- One of four legs, 90 degrees apart, on which a small flying robot stands and lands.
- R is from the robot's centre axis, z from its middle plane. The floor is at z -11.
- Above: the underside of a centre frame at z -2.45, 0.16 mm thick, with a slot 1.0 × 0.22 mm centred at R 2.0 and lying along R.
- The four legs also carry a circuit plate 0.4 mm thick, its top face at z -3.9. It comes up from below, and its edge lies 1.90 mm from the centre in each leg's direction. It carries up to 1925 V; its bare copper stays 1.5 mm from the legs.
- Glue holds each leg in its slot, and the plate to the legs.
- Feet 6 to 8 mm from the centre, for a steady stance.
- Weight with payload: 12.3 mN. One foot may take it all.
- Infrared tracking cameras watch, so no glints.
- 40 a year; keep it light.

A flat leg in the slot's plane can do both jobs, standing and carrying the plate, in one laser cut. I use 0.16 mm aluminium 7075 foil, anodised matt black against glints.

It leans 30 degrees and puts the foot at R 6.9. The shin is 0.6 mm wide and the thigh 0.9 mm, as bending grows upward. With the whole weight on one foot, the knee sees 0.0123 × 2.1 = 0.026 N·mm, or 3 MPa. Sideways buckling is the real risk in thin foil. A strip 0.6 mm wide and 10 mm long, fixed at the top, holds about 0.36 N, far above 12.3 mN.

A 0.9 mm tab enters the frame's slot. An inward finger, 0.3 mm deep, offers its lower edge to the plate's top face at z -3.9. A shoulder at R 2.0 stands 0.1 mm off the plate's edge and centres it.

The part in build123d (millimetres):

```python
"""Leg. A flat leg with a tab for the centre frame, and a ledge and shoulder that take the circuit plate from below.
Drawn lying flat: X is R, Y is the brief's z, and the thickness runs along Z from 0."""

import math
from build123d import *

AXIS_HEIGHT = 11
PLATE = 0.16
END_PLAY = 0.1
LEAD_IN = 0.1  # radius on the corners that enter a slot
TAB = 0.9
CROSS_Z = 2.45  # from the middle plane down to the centre frame's underside
FOOT_X, LEG_ANGLE, LEG_WIDTH = 6.9, 30, 0.6
THIGH_WIDTH, KNEE_Z, THIGH_Z = 0.9, -7.3, -6.7
LEG_TAB_X, LEG_BACK_X, LEG_FRONT_X = 2, 1.2, 2.7
LEDGE_X, LEDGE_Z, LEDGE = 0.15, -3.9, 0.3
BOARD = 0.4
LIVE_ARM = 2.4
LIVE_CORNER = 0.5
LIVE_WAIST = (LIVE_ARM / 2 + LIVE_CORNER) * math.sqrt(2) - LIVE_CORNER

top, shoulder = -CROSS_Z, LIVE_WAIST + END_PLAY

def edge(z, side):
    half = (THIGH_WIDTH if z > KNEE_Z else LEG_WIDTH) / 2 / math.cos(math.radians(LEG_ANGLE))
    return FOOT_X - (z + AXIS_HEIGHT) * math.tan(math.radians(LEG_ANGLE)) + side * half, z

with BuildPart() as part:
    with BuildSketch():
        Polygon(*(edge(z, -1) for z in (LEDGE_Z - BOARD, THIGH_Z, KNEE_Z, -AXIS_HEIGHT)), *(edge(z, 1) for z in (-AXIS_HEIGHT, KNEE_Z, THIGH_Z, LEDGE_Z)),
                (LEG_FRONT_X, top), (LEG_BACK_X, top), (LEG_BACK_X, LEDGE_Z + LEDGE), (LEDGE_X, LEDGE_Z + LEDGE), (LEDGE_X, LEDGE_Z),
                (shoulder, LEDGE_Z), (shoulder, LEDGE_Z - BOARD), align=None)
        with Locations((LEG_TAB_X, top)):
            RectangleRounded(TAB, 2 * PLATE, LEAD_IN)
    extrude(amount=PLATE)

result = part.part
```
